Each rotor arm ends in an open tube just beyond its motor mount. Please close it, so that spray and insects stay out and nobody meets a sawn edge.

Datum: the mount's outer end face, on the tube's axis. The tube is 40 mm outside and 37 mm inside, and ends 18 mm beyond the datum. It has a 2.8 mm hole in its underside, 10.5 mm beyond the datum, for a 3.5 mm tapping screw. The mount's end is 66 mm wide and reaches from 42 mm above the axis to 35 mm below; the guard should carry on its shape without touching it. The motor's base overhangs 42 mm above the axis.

Loads are knocks during transport. It lives in sun and crop chemicals. Four arms per aircraft make 80,000 a year.

The guard is a hollow cap in moulded PA6, which takes knocks without cracking. It is 64 mm wide and 62 mm high at the rim, inside the mount's outline, and starts 0.5 mm from it. It is 24 mm long with 2.5 mm walls, and 10° of taper rounds off the arm and frees it from the mould.

A hollow spigot of about 36.3 mm enters the 37 mm tube and centres the cap. One screw from below keeps it on.

A screw head out on the skin would need a long screw to reach the tube. Instead a 9 mm channel brings the head's seat to 2.6 mm from the tube. The channel runs out through the guard's far end, along the mould's pull, so it needs no slide. Only the cross hole is drilled later.

The model, in build123d:

```python
"""End guard. The origin is on the tube's axis at the guard's rim, 0.5 mm beyond the mount's end face; Z points out along the arm and Y up."""

import math
from functools import cache
from build123d import *

TUBE_D = 40
TUBE_WALL = 1.5
MOUNT_HALF = 33
GUARD_LENGTH = 24
GUARD_SCREW, GUARD_SEAT = 10, TUBE_D / 2 + 2.6  # from its rim, and under the tube's axis
CUT = Mode.SUBTRACT
HERE = Location()


def tan(angle):
    return math.tan(math.radians(angle))


def toward(at, direction):
    return Plane(Vector(at), z_dir=Vector(direction)).location


def rect(w, h, x=0, y=0):
    return [(x - w / 2, y - h / 2), (x + w / 2, y - h / 2), (x + w / 2, y + h / 2), (x - w / 2, y + h / 2)]


def outline(corners, r=0, inset=0):
    """A closed wire through corners (x, y) or (x, y, radius), moved inward by inset."""
    spots = [Vector(c[0], c[1]) for c in corners]
    sense = math.copysign(1, sum(a.cross(b).Z for a, b in zip(spots, spots[1:] + spots[:1])))
    turns = []
    for k, here in enumerate(spots):
        come, go = (here - spots[k - 1]).normalized(), (spots[(k + 1) % len(spots)] - here).normalized()
        bend = math.atan2(come.cross(go).Z, come.dot(go))
        here += Vector(0, 0, sense).cross(come + go).normalized() * (inset / math.cos(bend / 2))
        radius = corners[k][2] if len(corners[k]) > 2 else r
        radius = radius and max(radius - inset * math.copysign(1, bend * sense), 0.2)
        reach = radius * math.tan(abs(bend) / 2)
        turns.append([here - come * reach, here + (go - come).normalized() * (radius / math.cos(bend / 2) - radius), here + go * reach] if radius else [here])
    edges = []
    for turn, following in zip(turns, turns[1:] + turns[:1]):
        edges += [Edge.make_three_point_arc(*turn)] if len(turn) > 1 else []
        edges.append(Edge.make_line(turn[-1], following[0]))
    return Wire(edges)


def tapered(corners, r, z0, z1, draft=1, inset=0):
    """The outline drawn from z0 to z1, narrowing by the draft."""
    foot = Pos(0, 0, z0) * outline(corners, r, inset)
    if not draft:
        return Solid.extrude(Face(foot), (0, 0, z1 - z0))
    return Solid.make_loft([foot, Pos(0, 0, z1) * outline(corners, r, inset + abs(z1 - z0) * tan(draft))], ruled=True)


def spun(profile):
    """The profile (radius, z) revolved about Z."""
    return Solid.revolve(Plane.XZ * Face(outline(profile)), 360, Axis.Z)


def cone(d, z0, z1, draft=1):
    return spun([(0, z0), (d / 2, z0), (d / 2 - abs(z1 - z0) * tan(draft), z1), (0, z1)])


def pad(corners, r, z0, z1, draft=1, inset=0, at=HERE, mode=Mode.ADD):
    add(at * tapered(corners, r, z0, z1, draft, inset), mode=mode)


def pocket(corners, r, mouth, floor, draft=1, inset=0, at=HERE):
    pad(corners, r, mouth, floor, draft, inset, at, CUT)


def boss(d, z0, z1, spots=((0, 0),), draft=1, at=HERE, mode=Mode.ADD):
    add([at * Pos(x, y) * cone(d, z0, z1, draft) for x, y in spots], mode=mode)


def hole(d, z0, z1, spots=((0, 0),), draft=0, at=HERE):
    """A hole that is d across at z0 and opens by the draft toward z1."""
    boss(d, z0, z1, spots, -draft, at, CUT)


def drilled(at, along, d, depth, ream=False):
    return {"at": list(at), "along": list(along), "depth": depth, **({"d": round(d - 0.2, 1), "ream": d} if ream else {"d": d})}


def drill(holes):
    """Drilled, reamed and tapped holes, each with the drill's point."""
    tools = []
    for h in holes:
        r, depth = h["d"] / 2, h["depth"]
        wide, deep = h.get("tap", h.get("ream", 0)) / 2, h.get("tap_depth", depth - 0.5)
        mouth = [(wide, -1), (wide, deep), (r, deep)] if wide else [(r, -1)]
        tools.append(toward(h["at"], h["along"]) * spun([(0, -1), *mouth, (r, depth), (0, depth + r / tan(59))]))
    add(tools, mode=CUT)


GUARD_PLAN = rect(2 * MOUNT_HALF - 2, 62, 0, -2)
GUARD_CHANNEL = rect(9, 20, 0, -GUARD_SEAT - 10)  # the screw's head lies in it
GUARD_HOLES = [drilled((0, -GUARD_SEAT, GUARD_SCREW), (0, 1, 0), 3.8, 8)]


@cache
def make_end_guard(moulded=False):
    wall = 2.5
    with BuildPart() as room:
        pad(GUARD_PLAN, 16, 0, GUARD_LENGTH - wall, 10, wall)
        pocket(GUARD_CHANNEL, 1, 0, GUARD_LENGTH, -0.6, 0.3 - wall)
    with BuildPart() as guard:
        pad(GUARD_PLAN, 16, 0, GUARD_LENGTH, 10)
        add(room.part, mode=CUT)
        pocket(GUARD_CHANNEL, 1, wall, GUARD_LENGTH, -0.6, (GUARD_SCREW - wall) * tan(0.6))
        pad(rect(2, 6, MOUNT_HALF - 1.9), 0, 0, 1)  # flat for the gate
        boss(TUBE_D - 2 * TUBE_WALL - 0.45, GUARD_LENGTH - 1, 4, draft=0.6)  # spigot in the tube
        hole(32, GUARD_LENGTH - wall, 3, draft=0.6)
        if not moulded:
            drill(GUARD_HOLES)
    return guard.part


result = make_end_guard()
```
